Two of these blades make one rotor of a 249 g drone, turning anticlockwise seen from above; each craft has two such rotors, so we need 240,000 blades a year. A blade swings freely on a shoulder screw (shoulder 2.4 mm across and 3.7 mm long, head 3.4 × 1.1 mm) that stands on the rotor's flat top, 5.2 mm from its axis, and the spin throws it outward. The pair must lift 0.6 N at 7,900 rpm and 1.3 N at 11,700 rpm in dry air, and the next rotor's axis is 141 mm away.

A long blade lifts with less power, so this one reaches 54.5 mm from its pivot. The rotor is then 119 mm across and clears its neighbour.

At 11,700 rpm a blade of about 0.84 g, centred some 28.6 mm from the rotor's axis, pulls with about 36 N. That is roughly 5 MPa near the root, and lift adds up to about 20 MPa in bending, so stiffness matters more than strength. Glass-filled nylon gives it, and moulding forms the twist at no extra cost.

The blade is widest, 13.3 mm in plan, not quite halfway out. The pitch falls from about 22° near the root to 11° at the tip, where the air comes in faster. The section has a round nose and thins to a trailing edge of 0.5 mm, the least that our mould fills.

The hub is 5.4 mm across with a 2.6 mm bore. The screw's head sits in a recess with 0.2 mm of end play, which leaves the blade free to swing.

The part in build123d (millimetres):

```python
"""Anticlockwise blade."""

import functools
import math
from build123d import *

PLAY = 0.2
BLADE = [(0.5, 1.8, 3.7, 1.8, 2.7, 1.55), (6.5, 3.7, 4.6, 3.7, 1.5, 1.35), (12.5, 5.1, 5.1, 5.9, 0.6, 1.2), (18.5, 5.7, 5.1, 7.4, 0.1, 1.1), (24.5, 5.7, 4.9, 7.6, 0.0, 1.05),
         (30.5, 5.5, 4.5, 7.1, 0.1, 1.0), (36.5, 5.1, 4.1, 6.3, 0.4, 1.0), (42.5, 4.5, 3.8, 5.3, 0.9, 1.0), (48.5, 3.7, 3.5, 4.2, 1.5, 1.0), (54.5, 2.8, 3.3, 3.1, 2.1, 1.0)]
BLADE_CAMBER = 0.05  # over the chord
BLADE_EDGE = [(0.5, 1.1), (6.5, 0.8), (12.5, 0.5), (54.5, 0.5)]  # radius and thickness of the trailing edge; 0.5 is the least land that fills
AEROFOIL = [(0, 1.35, 0), (0.1, 1.0, 0.7), (0.5, 0.8, 2.0), (0.95, 1.35, 0.4)]  # handles of its two curves, as shares of chord, thickness and camber
HUB_D = 5.4
HUB_H = 4.9
HUB_WAIST = 3.2
SHOULDER = (2.4, 3.7)
BLADE_SCREW_HEAD = (3.4, 1.1)


def slope(degrees):
    return math.tan(math.radians(degrees))


def between(table, x, column=1):
    """Reads a table of rows at x, along straight lines."""
    a, b = next(((a, b) for a, b in zip(table, table[1:]) if x <= b[0]), table[-2:])
    return a[column] + (b[column] - a[column]) * (x - a[0]) / (b[0] - a[0])


def moved_in(corners, inset):
    """The corners of an outline that lies further in, each with +1 if it is an outside corner."""
    points = [Vector(c[0], c[1]) for c in corners]
    hand = math.copysign(1, sum(a.cross(b).Z for a, b in zip(points, points[1:] + points[:1])))
    out = []
    for a, b, c in zip(points[-1:] + points[:-1], points, points[1:] + points[:1]):
        u, v = (Vector(0, 0, hand).cross(w.normalized()) for w in (b - a, c - b))
        out.append((b + (u + v) * (inset / (1 + u.dot(v))), math.copysign(1, u.cross(v).Z * hand)))
    return out


def outline(corners, z=0.0, inset=0.0):
    """A closed wire through corners (x, y) or (x, y, radius)."""
    moved = moved_in(corners, inset)
    points, ends = [p + Vector(0, 0, z) for p, _ in moved], []
    for k, (b, corner) in enumerate(zip(points, corners)):
        u, v = (b - points[k - 1]).normalized(), (points[(k + 1) % len(points)] - b).normalized()
        run = max(corner[2] - inset * moved[k][1], 0.1) * slope(u.get_angle(v) / 2) if corner[2:] and corner[2] else 0
        ends.append((b - u * run, b + v * run, u, run))
    edges = []
    for (start, end, way, run), after in zip(ends, ends[1:] + ends[:1]):
        edges += ([Edge.make_tangent_arc(start, way, end)] if run else []) + [Edge.make_line(end, after[0])]
    return Wire(edges)


def turned(profile, x=0.0, y=0.0):
    """A solid of revolution about an upright axis, from a closed profile of (radius, z)."""
    return Pos(x, y) * Solid.revolve(Plane.XZ * Face(outline(profile)), 360, Axis.Z)


def rod(x, y, *levels):
    """A round solid through levels (z, diameter)."""
    return turned([(0, levels[0][0]), *((d / 2, z) for z, d in levels), (0, levels[-1][0])], x, y)


def cut(*solids):
    add(list(solids), mode=Mode.SUBTRACT)


def blade_edges(row):
    """Leading edge, middle and trailing edge of the camber line; the blade turns clockwise."""
    r, lead, lead_z, trail, trail_z, _ = row
    a, b = Vector(r, -lead, lead_z), Vector(r, trail, trail_z)
    return a, a + (b - a) * 0.45 + Vector(0, 0, BLADE_CAMBER * (lead + trail) * min(r / 10, 1)), b


def blade_section(row):
    """A cambered aerofoil with a round nose and a tapered tail."""
    a, m, b = blade_edges(row)
    camber, edge = m.Z - (a + (b - a) * 0.45).Z, Vector(0, 0, between(BLADE_EDGE, row[0]) / 2)
    upper, lower = ([a, *(a + (b - a) * s + Vector(0, 0, way * t * row[5] / 2 + c * camber) for s, t, c in AEROFOIL), b + edge * way] for way in (1, -1))
    return Wire([Edge.make_bezier(*upper), Edge.make_line(upper[-1], lower[-1]), Edge.make_bezier(*reversed(lower))])


@functools.cache
def make_clockwise_blade():
    with BuildPart() as blade:
        add(Solid.make_loft([blade_section(row) for row in BLADE]))
        add(turned([(0, 0), (HUB_D / 2 - 0.06, 0), (HUB_D / 2, HUB_WAIST), (HUB_D / 2 - 0.03, HUB_H, 0.45), (0, HUB_H)]))
        seat, bore, head = SHOULDER[1] - PLAY, SHOULDER[0] + PLAY, BLADE_SCREW_HEAD[0] + PLAY
        cut(rod(0, 0, (-1, bore), (seat - 0.2, bore), (seat, bore + 0.25), (seat, head), (HUB_H + 1, head + 0.1)))
    return blade.part


shape = make_clockwise_blade()
plane = Plane.XZ

with BuildPart() as part:
    add(shape)
    mirror(about=plane, mode=Mode.REPLACE)

result = part.part
```
